This is the platform of a nutating mixer. It leans 20° in every direction in turn and carries 0.8 kg of tubes on a rubber mat of 258 x 298 mm, 9.5 mm high with its studs.

Datum: the top of the square aluminium plate below it, z = 0. The plate is 150 x 150 x 3 mm with 12 mm corners. Four M4 thumb screws come up through it at (±63, ±63) and reach 7 mm above it. Four screw heads, 8 mm across and 3.1 mm high, stand on it on a 42 mm circle.

Users undo the thumb screws to wash the tray, and hook rubber loops, 180 x 7 mm, across it from all sides. Leaks must not drip through. Somebody may lean on the edge with 100 N. Detergent and 70% ethanol are used.

Room: 320 mm wide and 350 mm long with everything; nothing below z = -3, and the outer corners no lower than z = 5. 2,000 a year.

Rim, hooks and stiffening in one washable piece call for injection-moulded ABS with 3 mm walls and 2° of draft on the rim. The tray measures 267 x 307 mm, which leaves the mat about 1 mm of play all round. The rim stands 12 mm above the floor, higher than the studs.

The floor has no hole. The thumb screws enter threaded inserts in blind bosses underneath, whose 9 mm bores leave 2.5 mm of floor.

To carry a hand on the edge, 24 ribs run outward from a ring that clears the screw heads. They lie on the plate, then rise toward the rim to clear what is below. They are 2 to 2.4 mm thick, thinner than the floor to limit sink marks. A low fence drops 2 mm round the plate with 0.3 mm of play, so the tray finds its place before the screws go in.

Ten hooks, three on each side and two on each end, reach out 10.5 mm and turn down to hold the loops.

The part in build123d (millimetres):

```python
"""Tray."""

import math
from build123d import *

WALL = 3  # mouldings
GAP = 0.3  # round pieces that lie in a moulded recess
FLANGE_PCD = 42
TRAY_PLATE = 150
TRAY_PLATE_R = 12
TRAY_SCREWS, TRAY_INSERT = [(x, y) for x in (-63, 63) for y in (-63, 63)], (5, 8)
TRAY_W, TRAY_L, TRAY_H, TRAY_R = 267, 307, 17, 13
TRAY_TOP, TRAY_FLOOR = 23.5, 11.5
FENCE_DROP, TRAY_STUB = 2, 6.4
LUG_TOP, LUG_REACH, LUG_DROP = TRAY_TOP - 0.7, 10.5, 8.5
SIDE_LUGS = [Location((s * TRAY_W / 2, y, LUG_TOP), (0, 0, 90 - s * 90)) for s in (-1, 1) for y in (-80, 0, 80)]
END_LUGS = [Location((x, s * TRAY_L / 2, LUG_TOP), (0, 0, s * 90)) for s in (-1, 1) for x in (-70, 70)]
SIDE_LUG_W, END_LUG_W = 13, 9
UP = (Align.CENTER, Align.CENTER, Align.MIN)


def tan(degrees):
    return math.tan(math.radians(degrees))


def peg(d, length, draft=1):
    """A drafted round from z = 0, where it is d across, to z = length; a negative draft narrows it."""
    return Solid.make_cone(d / 2, d / 2 + abs(length) * tan(draft), abs(length), Plane.XY if length > 0 else -Plane.XY)


def turned(*outline):
    """A solid of revolution about z from its (radius, z) corners."""
    return Solid.revolve(Face(Wire.make_polygon([(r, 0, z) for r, z in outline])), 360, Axis.Z)


def lug_slab(width, start, end):
    """The drafted slab out of which a lug is cut, outward along x from start to end."""
    narrow = width / 2 - LUG_DROP * tan(3)
    return Solid.extrude(Face(Wire.make_polygon([(start, -width / 2, 0), (start, -narrow, -LUG_DROP), (start, narrow, -LUG_DROP), (start, width / 2, 0)])), (end - start, 0, 0))


def lug(width, root):
    with BuildPart() as hook:
        with BuildSketch(Plane.XZ) as side:
            Polygon((-2, 0), (-2, -root), (LUG_REACH - 2.5, -root), (LUG_REACH - 2.2, -LUG_DROP), (LUG_REACH, -LUG_DROP), (LUG_REACH - 0.3, 0), align=None)
            fillet(side.vertices().sort_by_distance((LUG_REACH, 0))[0], 4)
            fillet(side.vertices().sort_by_distance((LUG_REACH - 2.5, -root))[0], 1.5)
        extrude(amount=width, both=True)
        add(lug_slab(width, -2, LUG_REACH + 1), mode=Mode.INTERSECT)
    return hook.part


under = TRAY_FLOOR - WALL
with BuildPart() as tray:
    with BuildSketch(Plane.XY.offset(TRAY_TOP)):
        RectangleRounded(TRAY_W, TRAY_L, TRAY_R)
    extrude(amount=-TRAY_H, taper=2)
    with BuildSketch(Plane.XY.offset(TRAY_TOP)):
        RectangleRounded(TRAY_W - 2 * WALL, TRAY_L - 2 * WALL, TRAY_R - WALL)
    extrude(amount=TRAY_FLOOR - TRAY_TOP, taper=2, mode=Mode.SUBTRACT)
    fillet(tray.edges().group_by(Axis.Z)[-1] + tray.edges().group_by(Axis.Z)[1], 0.6)
    with BuildSketch(Plane.XY.offset(under)):
        RectangleRounded(TRAY_W - 2 * WALL, TRAY_L - 2 * WALL, TRAY_R - WALL)
    extrude(amount=-WALL, taper=-3, mode=Mode.SUBTRACT)
    with Locations(*SIDE_LUGS):
        add(lug(SIDE_LUG_W, 4))
        with Locations((3.8, 0)):
            add(peg(6.5, -2, -3), mode=Mode.SUBTRACT)
            Hole(1.65, 6)
    with Locations(*END_LUGS):
        add(lug(END_LUG_W, WALL))
    # under the unbroken floor: ribs that lie on the tray plate, a fence round it and blind bosses
    hub, fence, fence_r = FLANGE_PCD / 2 + 8, TRAY_PLATE + 2 * GAP, TRAY_PLATE_R + GAP
    with BuildPart():
        for wall, draft, mode in ((1.8, -1, Mode.ADD), (0, 1, Mode.SUBTRACT)):
            with BuildSketch(Plane.XY.offset(-FENCE_DROP)):
                RectangleRounded(fence + 2 * wall, fence + 2 * wall, fence_r + wall)
            extrude(amount=under + FENCE_DROP, taper=draft, mode=mode)
    add(turned((hub - 1, 0), (hub + 1, 0), (hub + 1.2, under), (hub - 1.2, under)))
    for angle in range(0, 360, 15):
        cos, sin = abs(math.cos(math.radians(angle))), abs(math.sin(math.radians(angle)))
        knee, reach = (fence / 2 + 5) / max(cos, sin), min(1 / max(cos / TRAY_W, sin / TRAY_L) / 2 - 8, 175)
        sections = [Wire.make_polygon([(x, -1, z), (x, 1, z), (x, 1.2, under + 0.5), (x, -1.2, under + 0.5)]) for x, z in ((hub, 0), (knee, 0), (reach, under - 2))]
        add(Solid.make_loft(sections, ruled=True).rotate(Axis.Z, angle))
    add(turned((0, under), (2.25, under), (2.2, TRAY_STUB - 1.3), (0, TRAY_STUB)))  # what the drill leaves of the sprue
    with Locations(*TRAY_SCREWS):
        add(peg(2 * TRAY_INSERT[0], under))
        Cylinder(TRAY_INSERT[0] / 2, TRAY_INSERT[1] + 1, align=UP, mode=Mode.SUBTRACT)

result = tray.part
```
